A 5.5 kW motor stands with its shaft up and drives a knitting machine by toothed belt. This is the pulley on its shaft.

Heights count from the motor's flange.

- Shaft: 38 mm, ending at 79.5 mm. Its key is round-ended, 10 by 8 mm, stands 3 mm proud, and reaches from 6 to 76 mm.
- Belt: AT10, 50 mm wide, running from 26 to 76 mm. The driven pulley has 44 teeth and must turn at half the motor's speed.
- A collar below, 84 mm across, offers a seat at 22 mm and guides the belt.
- A cap of the same diameter lies on top. A screw in the shaft's end clamps it down. Its 5 mm pin reaches 7 mm down, 25.5 mm from the axis, opposite the key. Fitters turn the machine by this cap.
- Speed 960 rpm; torque 55 N m, at peaks 81 N m.
- Warm air with lint, three shifts.
- 120 a year.

Half speed against 44 teeth means 22 teeth. Collar and cap already guide the belt, so the pulley needs no flanges and can be a plain slice of toothed bar. The teeth come with the bar, and 120 a year need no gear cutting. The slice is turned and broached.

It is 58 mm long. Standing on the collar, it ends at 80 mm, half a millimetre above the shaft. The end screw therefore clamps the pulley and not the shaft. The belt has 4 mm to spare at each side.

Aluminium 6061-T6 is strong enough at the keyway. At the peak the key pushes with 81 N m / 0.019 m = 4.3 kN, on 3 by 49 mm of flank: 29 MPa.

The rim is 68.2 mm across. Between keyway and tooth gaps about 9 mm of metal remain. The pin's hole is reamed to 5 mm, 8 mm deep, and lies midway between bore and tooth gaps with about 4 mm on each side.

CAD program (build123d, mm):

```python
"""Motor pulley. Its lower face, on the collar, is z = 0; that is 22 mm above the motor's flange."""

from collections import namedtuple
from math import pi, radians, tan
from build123d import *

LEAD_IN = 1
BELT_PITCH = 10
MOTOR_PULLEY = 22
BELT_GROOVE, BELT_CORD = (2.35, 5.4, 25), 0.91  # AT10: depth, floor and flank angle of a groove; the pitch line over the rim
PULLEY_H = 58
CAP_PIN = (-25.5, 0)
MOTOR_SHAFT = 38
KEYS = {25: (8, 7, 4, 3.3), 35: (10, 8, 5, 3.3), 38: (10, 8, 5, 3.3)}  # keyed shaft: width, height, depth in shaft and hub
UP = (0, 0, 1)
DOWN = (0, 0, -1)
CUT = Mode.SUBTRACT
STANDING = (Align.CENTER, Align.CENTER, Align.MIN)
Drilling = namedtuple("Drilling", "points direction d depth pitch counterbore fit", defaults=(None, None, False))


def way(place, direction):
    return tuple((place * Pos(*direction)).position - place.position)


def aim(point, direction):
    """A place whose z axis points that way; its x axis points up if z lies level."""
    return Plane(point, x_dir=UP if abs(direction[2]) < 1e-9 else None, z_dir=direction).location


def outline(corners, plane=Plane.XY):
    """A sketch through corners (u, v) or (u, v, radius)."""
    clockwise = sum((b[0] - a[0]) * (b[1] + a[1]) for a, b in zip(corners, corners[1:] + corners[:1])) > 0
    with BuildSketch(plane) as sketch:
        Polygon(*[c[:2] for c in corners[::-1 if clockwise else 1]], align=None)
        for u, v, radius in (c for c in corners if len(c) == 3):
            fillet(sketch.vertices().sort_by_distance((u, v, 0))[0], radius)
    return sketch.sketch


def block(x0, x1, y0, y1, z0, z1, mode=Mode.ADD):
    with Locations(((x0 + x1) / 2, (y0 + y1) / 2, (z0 + z1) / 2)):
        Box(abs(x1 - x0), abs(y1 - y0), abs(z1 - z0), mode=mode)


def turned(corners, mode=Mode.ADD, at=Location(), arc=360):
    """Revolves corners (r, z) about the z axis of a place."""
    revolve(at * outline(corners, Plane.XZ), Axis(at.position, way(at, UP)), arc, mode=mode)


def steps(z, *stages, bore=0):
    """The profile of a stepped round piece that starts at z: (diameter, up to z) for each step."""
    corners = [(bore / 2, z)]
    for d, top in stages:
        corners += [(d / 2, z), (d / 2, top)]
        z = top
    return corners + [(bore / 2, z)]


def pins(points, direction, d, length, mode=Mode.ADD):
    with Locations(*[aim(p, direction) for p in points]):
        Cylinder(d / 2, length, align=STANDING, mode=mode)


def holes(points, direction, d, depth):
    pins(points, direction, d, depth, CUT)


def drill(table, pointed=False):
    for row in table:
        holes(row.points, row.direction, row.d, row.depth)
        if row.counterbore:
            holes(row.points, row.direction, *row.counterbore)
        for point in row.points if pointed else ():
            r = (row.d - (row.pitch or 0)) / 2
            turned([(0, row.depth), (r, row.depth), (0, row.depth + r * tan(radians(20)))], CUT, aim(point, row.direction))


def contour(z, *stages):
    """The outside or the bore of a stepped round piece that starts at z: (diameter, up to z) for each step."""
    return steps(z, *stages)[1:-1]


def mouthed(bore, by=LEAD_IN, low=True):
    """A bore with a lead-in at its top, and at its low end."""
    (r0, z0), (r1, z1) = bore[0], bore[-1]
    return ([(r0 + by, z0), (r0, z0 + by)] if low else bore[:1]) + bore[1:-1] + [(r1, z1 - by), (r1 + by, z1)]


def bored(outside, bore):
    turned(outside + bore[::-1])


def hub_keyway(d, z0, z1):
    width, _, _, depth = KEYS[d]
    block(0, d / 2 + depth, -width / 2, width / 2, z0, z1, CUT)


def pulley_r(teeth):
    return BELT_PITCH * teeth / pi / 2 - BELT_CORD


def belt_grooves(teeth):
    """Timing pulley AT10."""
    (depth, width, flank_angle), rim = BELT_GROOVE, pulley_r(teeth)
    half = lambda r: width / 2 + (r - rim + depth) * tan(radians(flank_angle))
    groove = outline([(r, s * half(r)) for r, s in ((rim - depth - 1, -1), (rim, -1), (rim, 1), (rim - depth - 1, 1))])
    with BuildSketch() as grooves:
        with PolarLocations(0, teeth):
            add(groove)
        Circle(rim - depth, mode=CUT)
    extrude(grooves.sketch, PULLEY_H, mode=CUT)


def motor_pulley_contours():
    return contour(0, (2 * pulley_r(MOTOR_PULLEY), PULLEY_H)), mouthed(contour(0, (MOTOR_SHAFT, PULLEY_H)), 0.5)


def motor_pulley_holes():
    return [Drilling([(*CAP_PIN, PULLEY_H)], DOWN, 5, 8, fit=True)]


with BuildPart() as p:
    bored(*motor_pulley_contours())
    hub_keyway(MOTOR_SHAFT, 0, PULLEY_H)
    drill(motor_pulley_holes(), pointed=True)
    belt_grooves(MOTOR_PULLEY)

result = p.part
```
